This part stays on the wall and carries a 150 g sensor case, which lifts 5 mm and comes forward. Indoors, 0 to 55 °C, 50,000 a year.

Datum: x from centreline, y from the case's lowest point, z from the wall. Case back at z 2, outline 65.9 x 117.1.

- Case slots: |x| over 22.4, y 24.2–34 and 80.2–90, up to z 6.4. Ledges in their upper halves reach |x| 24.6, faces at z 3.8.
- M3 lock screw, to block the lift: points up at x 11.9, z 9, tip y 19.4; pocket 6.8 wide, to y 24.8, z 11.5.
- Grooves in the case's back at x -6, y 19.5 and 14.5, 9.5 wide, 0.7 deep, for a hold-down.
- Wall: two 3.5 countersunk screws with 7 mm heads, or a 30 x 1.5 magnet on steel.

With the plate screwed to the wall, a 50 N cable tug puts 41 N on the left side. The magnet needn't hold against that tug.

With hooks, a spring and a lug on one thin sheet, this is an injection moulding. PC-ABS is stiff enough to hang on and can flex as a spring. The plate is 55.5 x 84 and fills the 2 mm behind the case.

Four hooks stand 5.8 from the wall. Their lips reach over the ledges with 0.2 of play, and their upper ends carry the case. Windows through the plate form the lips' undersides, so the mould needs no slides.

A tongue between two slits, thinned to 1.2 from behind, carries a 0.6 nub with 45° flanks. It clicks into the case's grooves and holds the case down.

The lug starts at y 19.8, which is 0.4 above the screw's tip. The screw blocks the lift without pressing on it. Two ribs back the lug up.

The magnet drops in from the case side against a 0.5 lip, so steel pulls it into the plate and not out of it.

CAD program (CadQuery, mm):

```python
"""Backplate."""

import math

import cadquery as cq

BACK = 2
WEB = 1.6
DRAFT = 1
SHUT_OFF = 3
PLAY = 0.2
LOCK_X = 11.9
LOCK_Y = 7.4
LOCK_L = 12
LEDGE_Z = 3.8
PLATE_W, PLATE_LOW, PLATE_TOP, PLATE_R = 55.5, 18, 102, 4
MAGNET_D, MAGNET_T, MAGNET_Y, MAGNET_LIP = 30, 1.5, 63, 0.8  # a steel rack draws it against the lip
WALL_HOLES, WALL_HOLE_D, WALL_HEAD_D = [(-16, 40), (16, 80)], 4, 7.2  # for 3.5 countersunk wood screws with heads of 7
HOOKS = (34, 90)
HOOK_L = 4.5
HOOK_X = 22.7
POST_X = 24.9
HOOK_T = 1.8
LUG_Y, LUG_W, LUG_L, LUG_Z, LUG_LEAD = LOCK_Y + LOCK_L + 2 * PLAY, 6, 4.6, 10.8, 1.2  # the screw's tip stays clear of the lug until the case is lifted
DETENT_X, DETENT_W, DETENT_L, DETENT_T, SLIT = -6, 14, 12.5, 1.2, 1.2  # a sprung tongue whose nub holds the case down with about 10 N
NUB_Y, NUB_W, NUB_H = PLATE_LOW + 1.5, 8, 0.6


def peg(width, length, height, taper=DRAFT):
    """A drafted block with its tip, width x length, at z = 0 and its foot below."""
    spread = 2 * height * math.tan(math.radians(taper))
    return (
        cq.Workplane("XY", origin=(0, 0, -height))
        .rect(width + spread, length + spread)
        .extrude(height, taper=taper)
    )


def nub(width):
    """The detent's ridge along x, with flanks at 45 degrees."""
    return (
        cq.Workplane("YZ")
        .polyline([(-1.5 * NUB_H, 0), (1.5 * NUB_H, 0), (0.5 * NUB_H, NUB_H), (-0.5 * NUB_H, NUB_H)])
        .close()
        .extrude(width / 2, both=True)
    )


def hook_windows():
    """The openings under the hooks' lips."""
    window = peg(POST_X - HOOK_X + PLAY, HOOK_L + PLAY, LEDGE_Z + 1, taper=SHUT_OFF)
    return [window.translate((side * (HOOK_X + POST_X - PLAY) / 2, y - HOOK_L / 2, LEDGE_Z + PLAY)) for side in (-1, 1) for y in HOOKS]


def tongue_room():
    """Room on the wall side for the detent's tongue to bend."""
    return peg(DETENT_W + 2 * SLIT, 2 * DETENT_L, BACK, taper=SHUT_OFF).translate((DETENT_X, PLATE_LOW, BACK - DETENT_T))


height, reach = LEDGE_Z + PLAY + HOOK_T, PLATE_W / 2 - HOOK_X - PLAY
hook = peg(reach, HOOK_L - 0.08, height - BACK).faces(">Z").edges().chamfer(0.8)

# the lock screw's lug and its ribs; it enters first, and its point finds the place
lug = peg(LUG_W, WEB, LUG_Z - BACK).faces(">Z").edges("|Y").chamfer(LUG_LEAD)
rib = peg(1.3, LUG_L - 0.8, LUG_Z - LUG_LEAD - BACK)
for side in (-1, 1):
    lug = lug.union(rib.translate((side * (LUG_W - 2.2) / 2, LUG_L / 2 - 0.4, -LUG_LEAD)))

slits = (
    cq.Workplane("XY", origin=(DETENT_X, PLATE_LOW, 0))
    .rarray(DETENT_W + SLIT, 1, 2, 1)
    .slot2D(2 * DETENT_L, SLIT, 90)
    .extrude(BACK)
)
plate = (
    cq.Workplane("XY", origin=(0, (PLATE_LOW + PLATE_TOP) / 2, 0))
    .rect(PLATE_W, PLATE_TOP - PLATE_LOW)
    .extrude(BACK)
    .edges("|Z")
    .fillet(PLATE_R)
    .cut(slits)
    .copyWorkplane(cq.Workplane("XY", origin=(0, 0, BACK)))
    .pushPoints([(0, MAGNET_Y)])
    .cboreHole(MAGNET_D - 2 * MAGNET_LIP, MAGNET_D + PLAY, MAGNET_T)
    .copyWorkplane(cq.Workplane("XY", origin=(0, 0, BACK)))
    .pushPoints(WALL_HOLES)
    .cskHole(WALL_HOLE_D, WALL_HEAD_D, 90)
)
for side in (-1, 1):
    for y in HOOKS:
        plate = plate.union(hook.translate((side * (HOOK_X + reach / 2), y - HOOK_L / 2, height)))
plate = plate.union(lug.translate((LOCK_X, LUG_Y + WEB / 2, LUG_Z)))
plate = plate.union(nub(NUB_W).translate((DETENT_X, NUB_Y, BACK)))
for opening in [*hook_windows(), tongue_room()]:
    plate = plate.cut(opening)

result = plate
```
